Two wheel gears and the pinion between them run in grease beside a steel wall, and this piece must keep out the grit that the wheels throw up from above. Take the wall's outboard face and the axle line as datum. The gears, 111 mm over the tips and 152 mm apart, lie 3 to 27 mm from the wall. Necks of 90 mm diameter join them to wheels that begin at 33 mm. A lower guard, 274 mm long, reaches up to the axle line. A flat cover lies 69.5 mm above that line. The deck's edge and a ledge fill the first 17 mm from the wall, from 61.5 mm up, with a weld below them. Wheels must drop out downwards with their gears. The piece carries no load; 600 a year.

Only a narrow slot is free between teeth and wheels, so the closing wall has to be thin sheet. I use 2 mm S355, which welds to the steel wall, cut flat by laser and bent once at each end into a shallow U. It is 274 long, like the guard below, and 31 deep.

Its long face lies 29 to 31 mm from the wall, 2 mm from both the teeth and the wheels. Two notches of 47 mm radius leave 2 mm round the necks. They are open at the bottom, so a wheel drops out without touching the hood.

The hood starts 0.5 mm above the axle line and ends 0.5 mm under the cover. The upper corner of each end flange is cut away, 17.5 mm out from the wall and from 56.5 mm up, to clear deck, ledge and weld.

CAD program (build123d, mm):

```python
"""Gear hood. Keeps what the treads throw up out of the gears; the wheels drop out of its notches.
x is measured from the machine's middle, with the wall's outboard face at 175; z from the floor, with the axle line at 67.5."""

import math
from build123d import *

MODULE = 3
WHEEL_TEETH = 36
PINION_TEETH = 15
WHEEL_D = 135
WHEEL_W = 90
AXLE_Z = WHEEL_D / 2
SHAFT_RISE = 8.5  # countershaft and motor above the axles
AXLE_Y = math.sqrt((MODULE * (WHEEL_TEETH + PINION_TEETH) / 2) ** 2 - SHAFT_RISE**2)
WIDTH, LENGTH, PLATE = 620, 380, 10
WALL_TOP = 137
SIDE_X = WIDTH / 2 - PLATE
INNER_X, INNER_T = 163, 12
BAY_X = INNER_X + INNER_T
LEDGE_W = 10
DECK_W = 364
DECK_TOP = 149
DECK_T = 20  # its lower part is let in below the tops of the walls
DECK_Z = DECK_TOP - DECK_T
CORE_X = SIDE_X - 2 - WHEEL_W
GEAR_NECK = 90
GUARD_L = 274
HOOD_T, HOOD_GAP, HOOD_PLAY = 2, 2, 0.5  # to gears and cores; to guard, ledge and cover
HOOD_X = CORE_X - HOOD_GAP
WELD_ROOM = 5
BEND_R = 2


def bent_section(inside, outside, turns):
    """The section of a bent sheet from the corners of its two faces; turns says at each bend whether the first face is the inner one."""
    thick = math.dist(inside[0], outside[0])
    with BuildSketch(mode=Mode.PRIVATE) as section:
        with BuildLine():
            Polyline(*inside, *outside[::-1], close=True)
        make_face()
        for one, other, inner in zip(inside[1:-1], outside[1:-1], turns):
            for corner, radius in ((one, BEND_R + thick * (not inner)), (other, BEND_R + thick * inner)):
                fillet(section.vertices().sort_by_distance((*corner, 0))[0], radius)
    return section.sketch


HOOD_OUTSIDE, HOOD_INSIDE = ([(BAY_X, t - GUARD_L / 2), (HOOD_X - t, t - GUARD_L / 2), (HOOD_X - t, GUARD_L / 2 - t), (BAY_X, GUARD_L / 2 - t)] for t in (0, HOOD_T))

with BuildPart() as hood:
    with BuildSketch(Plane.XY.offset(AXLE_Z + HOOD_PLAY)):
        add(bent_section(HOOD_INSIDE, HOOD_OUTSIDE, (True, True)))
    extrude(amount=WALL_TOP - AXLE_Z - 2 * HOOD_PLAY, dir=(0, 0, 1))
    with Locations(*[Location((HOOD_X, y, AXLE_Z), (0, 90, 0)) for y in (-AXLE_Y, AXLE_Y)]):
        Hole(GEAR_NECK / 2 + HOOD_GAP)
    with Locations((DECK_W / 2 + LEDGE_W + HOOD_PLAY, 0, DECK_Z - WELD_ROOM)):  # clear of deck, ledge and their welds
        Box(DECK_W, LENGTH, DECK_T, align=(Align.MAX, Align.CENTER, Align.MIN), mode=Mode.SUBTRACT)

result = hood.part
```
